- Needed: 6,000 a year, to close the back of an electric motor over its resolver and circuit board.
- Datum: the joint face, with z pointing away from the motor.
- The motor's barrel has a bore of 106 mm, 8 mm deep from the joint face, with a lead-in. Outside it is 110 mm across, with four bosses.
- Four M4 threads, 11 mm deep, at x ±34 and y ±46 mm.
- Nothing inside reaches the joint face: the board's parts end 15.6 mm in front of it.
- The joint must keep out dust and water jets (IP65) at about 100 °C, and must earth the cover through bare metal.
- It comes off for service: two notches in the barrel's joint face, 6 mm wide and 1.5 mm deep, at x ±27 mm on the underside, let a screwdriver in behind the cover's rim.

Nothing loads this part but its screws and a water jet, so its work is to seal and to come off again. I die-cast it in A380 and turn only the spigot and the joint face, which stays bare for the earth.

The spigot is 105.9 mm across and 6.5 mm long. Its groove has a root of 102.8 mm, so a 2 mm O-ring is squeezed to 1.6 mm in the bore, or by 20 %. A radial seal doesn't depend on how evenly four screws pull.

The rim is 3 mm thick and follows the barrel with its bosses. Inside it the cover rises to a dome, hollowed from behind to leave 3 mm over most of its area, so that the casting cools evenly. The 4.5 mm screw holes are cast with draft and need no drilling. Twenty-four small gussets run round the dome's foot.

The part in CadQuery (millimetres):

```python
"""Rear cover."""

import math
import cadquery as cq

STOCK = 0.6  # left on cast faces that are machined
CLEARANCE = {3: 3.4, 4: 4.5, 5: 5.5}
FLANGE = 140
SPIGOT_PLAY = 0.1
GROOVE_W = 2.65
GROOVE_DEPTH = 1.6
GROOVE_AT = 2.5
BARREL_R = 55
COVER_SCREW_X = 34
COVER_SCREW_Y = 46
EAR_R = 4.4
COVER_SEAT_D = 106
COVER_RIM_T, COVER_SPIGOT_L, COVER_ROOM_D, COVER_ROOM_H = 3, 6.5, 94, 6.3
DOME_D, DOME_H, PANEL_D, PANEL_H = 99.5, 8.6, 93, 9.3
BUTTON_D, BUTTON_H, DIMPLE_D = 21, 10.2, 4
GUSSETS, GUSSET_T, GUSSET_H = 24, 1.6, 8


def corners(x, y):
    return [(x, y), (-x, y), (-x, -y), (x, -y)]


def half_section(outline):
    """The profile that is revolved about z, from (diameter, z) corners."""
    return cq.Workplane("XZ").polyline([(d / 2, z) for d, z in outline]).close()


def bore_section(outline):
    """The same for a bore or a solid shaft: closed along the axis."""
    return half_section([(0, outline[0][1]), *outline, (0, outline[-1][1])])


def spigot_outline(seat_d, length, way):
    """A spigot with a lead-in and an O-ring groove, from its free end to its shoulder at z = 0."""
    d, root = seat_d - SPIGOT_PLAY, seat_d - 2 * GROOVE_DEPTH
    near, far = way * GROOVE_AT, way * (GROOVE_AT + GROOVE_W)
    return [(d - 1, way * length), (d, way * (length - 0.5)), (d, far), (root, far), (root, near), (d, near), (d, 0)]


def outside_cut(outline, beyond, clear):
    """What turning takes off round an outline that runs from the free end to a shoulder face."""
    return half_section([(0, beyond), (0, outline[0][1]), *outline, (clear, outline[-1][1]), (clear, beyond)])


def barrel_outline(grow=0):
    """The round rear housing with its four screw bosses."""
    return (
        cq.Sketch()
        .rect(2 * (COVER_SCREW_X + EAR_R + grow), 2 * (COVER_SCREW_Y + EAR_R + grow))
        .vertices()
        .fillet(EAR_R + grow)
        .reset()
        .circle(BARREL_R + grow)
        .clean()
        .reset()
        .vertices()
        .filter(lambda v: abs(math.hypot(v.Center().x, v.Center().y) - BARREL_R - grow) < 0.01)
        .fillet(3 - grow)
        .reset()
    )


COVER_SPIGOT = spigot_outline(COVER_SEAT_D, COVER_SPIGOT_L, -1)
COVER_ROOM = [
    (COVER_SEAT_D - 7.5, -COVER_SPIGOT_L - STOCK), (COVER_SEAT_D - 8.3, -0.5), (COVER_ROOM_D, 1.5), (COVER_ROOM_D - 0.4, COVER_ROOM_H - 1.5), (COVER_ROOM_D - 3.4, COVER_ROOM_H),
]


def gusset():
    """One of the sloping ribs between the cover's rim and its dome, along x."""
    root = DOME_D / 2 - 2
    sections = []
    for z, reach, thickness in ((COVER_RIM_T, BARREL_R - 0.4, GUSSET_T + 0.2), (GUSSET_H, DOME_D / 2 - 0.6, GUSSET_T - 0.2)):
        section = cq.Sketch().rect(reach - root, thickness).vertices().fillet(0.5).reset()
        sections.append(section.moved(cq.Location(cq.Vector((root + reach) / 2, 0, z))))
    return cq.Workplane("XY").placeSketch(*sections).loft(ruled=True)


def rear_cover_casting():
    rim = (
        cq.Workplane("XY")
        .placeSketch(
            barrel_outline(0.05).moved(cq.Location(cq.Vector(0, 0, -STOCK))),
            barrel_outline(-0.1).moved(cq.Location(cq.Vector(0, 0, COVER_RIM_T))),
        )
        .loft()
    )
    spigot = bore_section([(COVER_SEAT_D + 0.8, -COVER_SPIGOT_L - STOCK), (COVER_SEAT_D + 1.3, 0)]).revolve()
    dome = (
        bore_section([
            (DOME_D + 0.6, COVER_RIM_T), (DOME_D, DOME_H), (PANEL_D, DOME_H), (PANEL_D - 1.4, PANEL_H), (BUTTON_D + 1, PANEL_H), (BUTTON_D - 1, BUTTON_H)])
        .revolve()
        .edges("%CIRCLE")
        .filter(lambda e: abs(e.radius() - DOME_D / 2) < 0.01)
        .fillet(1.5)
    )
    casting = rim.union(spigot).union(dome)

    web = gusset()
    for i in range(GUSSETS):
        casting = casting.union(web.rotate((0, 0, 0), (0, 0, 1), i * 360 / GUSSETS))

    dimple = bore_section([(DIMPLE_D - 1.6, PANEL_H), (DIMPLE_D, BUTTON_H)]).revolve()
    room = bore_section(COVER_ROOM).revolve()
    screw_holes = (
        cq.Workplane("XY", origin=(0, 0, -STOCK))
        .pushPoints(corners(COVER_SCREW_X, COVER_SCREW_Y))
        .circle(CLEARANCE[4] / 2)
        .extrude(COVER_RIM_T + STOCK, taper=-2)
    )
    return casting.cut(dimple).cut(room).cut(screw_holes)


cover = rear_cover_casting().cut(outside_cut(COVER_SPIGOT, -COVER_SPIGOT_L - 2, FLANGE).revolve())

result = cover
```
